Each side of our four-wheel carrier hangs from one lengthwise member over both wheels. Design that member, 400 a year, for a welded frame.

Datum is mid-length, where the load comes in: 3.6 kN from box and payload, through a bracket 110 mm wide. The axles are 695 mm to each side. Every wheel stands on two legs of 40 mm square tube, welded underneath, with centres at 635 and 755 mm. The wheels themselves run 185 mm outboard of the legs' centreline, each carrying 2.6 kN at rest with the load in the middle. Separate struts take the side force of turning.

A battery tray lies on top and cross ties meet the outboard face; both need flat faces. A lighter frame, hung under the middle 790 mm, shares some of the bending there. The housing over the frame ends 975 mm from the datum. Small plates will close the ends, each with a 6 mm hole that vents and drains the member. Expect mud, and bumps of about twice the resting load.

Bending and twist come together here. At mid-length box and payload give a bending moment of 1.8 kN x 695 mm = 1250 N m, and each wheel, standing 185 mm outboard, twists the member with up to 480 N m. An open section would give way to that twist, so I take box tube: 80 mm high, 40 mm wide to match the legs, 2 mm wall, in S355.

Its section modulus is about 9,300 mm³, which gives 135 MPa in bending. The twist adds 480,000 / (2 x 78 x 38 x 2) = 40 MPa of shear. Together that is about 150 MPa at rest and 300 in a double-load bump, under the 355 MPa yield. The batteries add some bending, and the frame below takes a share of the whole.

The length is 1550 mm, so the square-sawn ends are flush with the outer legs. There are no holes; everything is welded to its flat faces, and the whole frame is powder coated.

The model, in OpenSCAD:

```openscad
// Beam. The side frame's backbone, over both wheels. Z runs along it from one sawn end, so the brief's datum is at Z = 775; X points up

$fn = 96;

AXLE_X = 695;
LEG = 40;
LEG_X = 60;  // each upright from the axle

// a sawn box tube
w = 80;
h = LEG;
wall = 2;
length = 2 * (AXLE_X + LEG_X + LEG / 2);

module rectangle_rounded(w, h, r) {
    offset(r = r)
        square([w - 2 * r, h - 2 * r], center = true);
}

module tube() {
    linear_extrude(height = length)
        difference() {
            rectangle_rounded(w, h, 2 * wall);
            rectangle_rounded(w - 2 * wall, h - 2 * wall, wall);
        }
}

tube();
```
